Two struts hold up a tilting camera platform, and a cross rod joins their lower ends. Design the rod; 300 a year.

The struts' inner faces are 40 mm apart. Each has a keyway at its end, 5.1 mm wide and 1.5 mm deep, open towards the strut's tip, so the rod can slide in lengthwise to the strut. On the rod's axis an M3 screw passes through a fixed side plate and the strut into each end of the rod, and reaches 7.6 mm in. Tightening it clamps the foot with 1 kN.

The crew has one hex key, so the rod must not turn while either screw is tightened. When the screws are slack the rod slides on nylon supports with up to 25 N. Dust and wet grass are normal.

The rod spans the 40 mm gap and enters both keyways by 1.5 mm, so it is 43 mm long. Two flats at each end, 5.0 mm across, fit the 5.1 mm keyways and stop it turning, so a single key is enough. The flats are 1.8 mm long, 0.3 mm more than the keyway is deep, so the end face seats before the round part touches the strut.

It is turned from 6.35 mm stainless 303, which cuts cleanly, resists rust and slides on nylon. The flats are milled afterwards, both ends in one set-up a side.

The M3 threads are 10 mm deep for 7.6 mm of screw. Between thread and flats 1 mm of wall remains. Inside its chamfer the end face has about 17 mm2 to take the 1 kN clamp force, about 60 MPa.

The part in FreeCAD (millimetres):

```python
"""Foot rod."""

import FreeCAD as App
import Part
from FreeCAD import Vector

PLAY = 0.1
MOUNT_HALF, CHEEK_T = 29.4, 4.8
CHEEK_IN = MOUNT_HALF - CHEEK_T
STRUT_T = 4.5
ROD_L = 2 * (CHEEK_IN - PLAY - STRUT_T)  # between the struts
FOOT_ROD_D = 6.35
ROD_FLATS, FLAT_L, KEY_DEPTH = 5, 1.8, 1.5  # the foot rod is keyed into the struts, so that one key tightens a clamp screw
FOOT_ROD_L, FOOT_ROD_BORE = ROD_L + 2 * KEY_DEPTH, 10
ROD_CHAMFER = {2: 0.15, 3: 0.3}


def tapped_rod(d, length, thread, bore):
    rod = Part.makeCylinder(d / 2, length)
    rims = [e for e in rod.Edges if isinstance(e.Curve, Part.Circle)]
    rod = rod.makeChamfer(ROD_CHAMFER[thread], rims)
    for z in (0, length):
        rod = rod.cut(Part.makeCylinder(thread / 2, 2 * bore, Vector(0, 0, z - bore)))
    return rod


def make_foot_rod():
    rod = tapped_rod(FOOT_ROD_D, FOOT_ROD_L, 3, FOOT_ROD_BORE)
    for z in (0, FOOT_ROD_L):
        for y in (-ROD_FLATS / 2 - FOOT_ROD_D, ROD_FLATS / 2):
            corner = Vector(-FOOT_ROD_D / 2, y, z - FLAT_L)
            rod = rod.cut(Part.makeBox(FOOT_ROD_D, FOOT_ROD_D, 2 * FLAT_L, corner))
    return rod


result = make_foot_rod()
Part.show(result)
```
